A lever latch draws a cabinet door onto its seal. This piece carries lever and tongue on the door. Positions are (towards the catch, out from the door) in mm, from the piece's end away from the catch.

- Lever: 16 wide, 5.5 thick, on a fixed 3 mm pin at (10.5, 17.5). Shut, its back lies 15.5 out and must be stopped there. It swings 47° outwards.
- Tongue: 16 wide, hinged on the lever at (18.5, 7) when shut. Its guide pin, 3 mm thick and 30 long, runs straight from (29.8, 6.3), lever lifted and stopped there, to (40, 9), shut.
- Two sprung 5 mm balls in the tongue's flanks need a catch point at (39.5, 15.5) shut and (29.4, 12.8) lifted.
- The door has M3 screw holes at 4.5 and 13.5 along, 11.9 each side of the middle; the screws reach 4.5 mm out. The door ends at 51.5 along.
- Loads: 155 N at the guide pin, 80 N at the pivot.
- Visible, handled daily; 400 a year.

Two cheeks with a deep channel between them would waste over half of a milled block, so the piece is investment-cast in brass, then polished and chromed for handling.

It is 46 x 31 mm and stands 21 mm out. The channel is 16.6 mm wide, which gives lever and tongue 0.3 mm each side. Each cheek is 7.2 mm thick, enough for an M3 thread 6 mm deep down its middle, and the guide pin, which reaches 6.7 mm into each, bears with its 155 N at only 155 / (2 x 3 x 6.7) = 3.9 MPa.

A block 3 mm long is left across the channel's end as the lever's stop. An 8 x 2 mm strip of floor ties the cheeks further along.

The guide slot slopes at 15° and is 3.1 mm wide. Its rear end stops the lifted latch; at the shut end it runs 0.5 mm on, so that the lever finds its own stop first. The pivot hole is 2.97 mm, to grip the pin. The ball seats are 3.5 mm holes drilled through one cheek and 1 mm into the other, whose outside stays unbroken.

The model, in build123d:

```python
"""Latch base. x runs towards the catch, from the end away from it. The door's face is y = 0, and out from the door is -y.
z = 0 is the middle between the cheeks."""

import math
from build123d import *

LATCH_H = 21
BASE_L = 46
BASE_W = 31
CHANNEL_W = 16.6
STOP_L, FLOOR_X, FLOOR_T, CAST_R = 3, (23, 31), 2, 0.5
LEVER_T = 5.5
PIVOT, KNEE, GUIDE = (10.5, -17.5), (18.5, -7), (40, -9)
PIN_TIGHT = 2.97
RAMP_ANGLE, RAMP_W, LEVER_SWING = 15, 3.1, 47
RAMP = Vector(1, 0).rotate(Axis.Z, -RAMP_ANGLE)
DETENT = (39.5, -15.5)
DETENT_SEAT = 3.5
SEAT_DRILL = (BASE_W + CHANNEL_W) / 2 + 1
LATCH_SCREWS = [(x, s * (BASE_W + CHANNEL_W) / 4) for x in (4.5, 13.5) for s in (-1, 1)]
POINT = 1 / math.tan(math.radians(59))


def outline(xs, ys, radius=0, holes=()):
    """A rectangle between two x and two y, with holes (x, y, d)."""
    with BuildSketch() as shape:
        with Locations((sum(xs) / 2, sum(ys) / 2)):
            Rectangle(xs[1] - xs[0], ys[1] - ys[0])
        if radius:
            fillet(shape.vertices(), radius)
        for x, y, d in holes:
            with Locations((x, y)):
                Circle(d / 2, mode=Mode.SUBTRACT)
    return shape.sketch


def facing(point, way):
    """A place whose z axis points the given way."""
    turns = {"+x": (0, 90, 0), "-x": (0, -90, 0), "+y": (-90, 0, 0), "-y": (90, 0, 0), "+z": (0, 0, 0), "-z": (180, 0, 0)}
    return Location(point, turns[way])


def blind_hole(d, depth, thread=0, thread_depth=0):
    """What a twist drill, and a tap after it, take out below z = 0."""
    mouth = [(thread / 2, 0), (thread / 2, -thread_depth), (d / 2, -thread_depth)] if thread else [(d / 2, 0)]
    with BuildPart() as hole:
        with BuildSketch(Plane.XZ):
            Polygon((0, 0), *mouth, (d / 2, -depth), (0, -depth - d / 2 * POINT), align=None)
        revolve(axis=Axis.Z)
    return hole.part


LATCH_TAP = (2.5, 8, 3, 6)


def withdrawn(spot):
    """Where a spot of the tongue lies with the lever lifted."""
    knee = Vector(PIVOT) + (Vector(KNEE) - PIVOT).rotate(Axis.Z, LEVER_SWING)
    link, aside = Vector(GUIDE) - KNEE, RAMP.cross(Vector(GUIDE) - knee).Z
    turn = math.degrees(math.asin(aside / link.length) - math.atan2(link.Y, link.X)) - RAMP_ANGLE
    return knee + (Vector(spot) - KNEE).rotate(Axis.Z, turn)


DETENT_SEATS = [spot - (0, 0, BASE_W / 2) for spot in (Vector(DETENT), withdrawn(DETENT))]


def ramp_slot():
    run = (withdrawn(GUIDE) - GUIDE).length
    with BuildSketch() as slot:
        with Locations(Location(GUIDE, -RAMP_ANGLE) * Pos(0.25 - run / 2, 0)):
            SlotCenterToCenter(run + 0.5, RAMP_W)
    return slot.sketch


def cast_recess(side, width):
    """What a die's core leaves open between two cheeks, with rounded corners."""
    with BuildPart() as recess:
        extrude(side, width / 2, both=True)
        fillet(recess.faces().filter_by(Plane.XY).edges(), CAST_R)
    return recess.part


def make_base_casting():
    with BuildSketch() as channel:  # it leaves a stop under the lever, and a strip of floor that ties the cheeks
        add(outline((-1, BASE_L + 1), (-LATCH_H - 1, LEVER_T - LATCH_H)))
        add(outline(FLOOR_X, (-LATCH_H, -FLOOR_T)))
        add(outline((STOP_L, FLOOR_X[0]), (-LATCH_H, 1)))
        add(outline((FLOOR_X[1], BASE_L + 1), (-LATCH_H, 1)))
    with BuildPart() as base:
        with BuildSketch() as cheek:
            Polygon((0, 0), (0, -LATCH_H), (BASE_L - 5, -LATCH_H), (BASE_L, GUIDE[1]), (BASE_L, 0), align=None)
            fillet(cheek.vertices().sort_by(Axis.Y)[:3], 2)
        extrude(amount=BASE_W / 2, both=True)
        add(cast_recess(channel.sketch, CHANNEL_W), mode=Mode.SUBTRACT)
    return base.part


with BuildPart() as base:
    add(make_base_casting())
    extrude(ramp_slot(), BASE_W, both=True, mode=Mode.SUBTRACT)
    with Locations(PIVOT):
        Hole(PIN_TIGHT / 2)
    with Locations(*[facing((x, 0, z), "+y") for x, z in LATCH_SCREWS]):
        add(blind_hole(*LATCH_TAP), mode=Mode.SUBTRACT)
    with Locations(*[facing(seat, "-z") for seat in DETENT_SEATS]):  # through the lower cheek into the upper
        add(blind_hole(DETENT_SEAT, SEAT_DRILL), mode=Mode.SUBTRACT)

result = base.part
```
